- Holds an upright M12 barrel switch beside a rail, adjustable along it.
- Datum: the rail's flank, and the centre line of a groove in it.
- Two M6 cap screws on that line, 20 mm apart, pull on a nut in the groove. They should reach about 6 mm past the flank.
- A steel target passes overhead, 12 mm above the line, between 7.5 and 20.5 mm out from the flank. The switch senses it at up to 2 mm.
- The machine frame lies 26 mm below the line.
- The switch's height must be adjustable, then locked.
- 2,000 a year; no load but cable pull.

The target's height fixes the top: 10.5 mm above the screws, so a switch set flush has a 1.5 mm gap. The body is 30 mm high and stays 6.5 mm off the frame. The switch does not: from its flush top to the frame there are only 36.5 mm, and a usual M12 barrel, about 50 mm long, would run 13.5 mm into the frame, with its cable still to bend. The frame's designer is therefore asked for a through slot under each switch, 20 mm wide, centred 11.5 mm out from the flank, and 20 mm longer than the adjustment along the rail, with room beneath for the cable to bend. That leaves 4 mm all round a 12 mm barrel. The holder's bore is open at the bottom, so the barrel passes straight down into the slot; over a frame without one, this switch doesn't fit.

At 2,000 a year with no real load, milling from 6061-T6 bar in three set-ups avoids any tool. The switch slides in a 12.1 mm bore, 11.5 mm out from the flank, which puts its centre 4 mm inside the target's edge.

The cap screws pass on either side of the bore, with 0.75 mm of wall between. Their heads sink 6 mm into the front, and M6 x 25 screws then reach 6 mm past the flank. Behind a 7 mm face plate, 40 mm long, the body narrows at the top to a 16 mm web round the bore.

The face has six M4 holes. The middle two break into the bore, and set screws in them clamp the switch.

The part in CadQuery (millimetres):

```python
"""Switch holder. Its back, x = 0, lies on the profile's flank."""

from math import radians, tan
import cadquery as cq

PITCH = {3: 0.5, 4: 0.7, 5: 0.8, 6: 1, 8: 1.25}
DRILL_POINT = 140
LEAD_IN = 0.3
HEAD_SEAT_DEPTH = 6
HOLDER_L, HOLDER_H, HOLDER_W, HOLDER_FACE, HOLDER_WEB, HOLDER_WEB_R = 40, 30, 25, 7, 16, 3
HOLDER_TOP, HOLDER_SCREW_Y, HOLDER_HOLE_D, HOLDER_SEAT_D = 10.5, 10, 6.4, 10.6  # origin on the screws' line
HOLDER_SHOULDER = ((13, 4.5), (20, -2.5))
SWITCH_X, SWITCH_D = 11.5, 12.1  # for an M12 barrel switch, which set screws in the two middle M4 holes clamp
SMALL_PITCH_Y, SMALL_Z, SMALL_THREAD, SMALL_DRILLED, SMALL_SINK = 16, (5.5, -16.5), 9, 11.5, 0.2
SIDES = (1, -1)


def point_length(d):
    return d / 2 / tan(radians(DRILL_POINT / 2))


def tap_drill(size):
    return round(size - PITCH[size] + 0.01, 1)


def tapped_hole(size, thread, drilled, sink):
    """A tapped hole's volume, going in along -X from the holder's front."""
    r, drill = size / 2, tap_drill(size)
    return (
        cq.Workplane("XY", origin=(HOLDER_W, 0, 0))
        .polyline([
            (0, 0),
            (0, r + sink),
            (-sink, r),
            (-thread, r),
            (-thread, drill / 2),
            (-drilled, drill / 2),
            (-drilled - point_length(drill), 0),
        ])
        .close()
        .revolve(360, (0, 0), (1, 0))
    )


def holder_back():
    """The web and its shoulders, drawn along X: y to the right, z up."""
    (y0, z0), (y1, z1) = HOLDER_SHOULDER
    return (
        cq.Workplane("YZ")
        .moveTo(0, HOLDER_TOP)
        .lineTo(HOLDER_WEB / 2, HOLDER_TOP)
        .lineTo(HOLDER_WEB / 2, z0 + HOLDER_WEB_R)
        .tangentArcPoint((HOLDER_WEB / 2 + HOLDER_WEB_R, z0), relative=False)
        .lineTo(y0, z0)
        .lineTo(y1, z1)
        .lineTo(y1, HOLDER_TOP - HOLDER_H)
        .lineTo(0, HOLDER_TOP - HOLDER_H)
        .close()
        .extrude(HOLDER_W - HOLDER_FACE)
        .mirror("XZ", union=True)
    )


SMALL_HOLES = [(k * SMALL_PITCH_Y, z) for z in SMALL_Z for k in (-1, 0, 1)]

part = (
    cq.Workplane("XY", origin=(HOLDER_W - HOLDER_FACE, 0, HOLDER_TOP - HOLDER_H))
    .box(HOLDER_FACE, HOLDER_L, HOLDER_H, centered=(False, True, False))
    .faces(">X")
    .edges()
    .chamfer(LEAD_IN)
    .union(holder_back())
)
part = (
    part.copyWorkplane(cq.Workplane("XY", origin=(0, 0, HOLDER_TOP)))
    .pushPoints([(SWITCH_X, 0)])
    .hole(SWITCH_D)
)
part = (
    part.copyWorkplane(cq.Workplane("YZ", origin=(HOLDER_W, 0, 0)))
    .pushPoints([(side * HOLDER_SCREW_Y, 0) for side in SIDES])
    .cboreHole(HOLDER_HOLE_D, HOLDER_SEAT_D, HEAD_SEAT_DEPTH)
)
small_hole = tapped_hole(4, SMALL_THREAD, SMALL_DRILLED, SMALL_SINK)
for y, z in SMALL_HOLES:
    part = part.cut(small_hole.translate((0, y, z)))

result = part
```
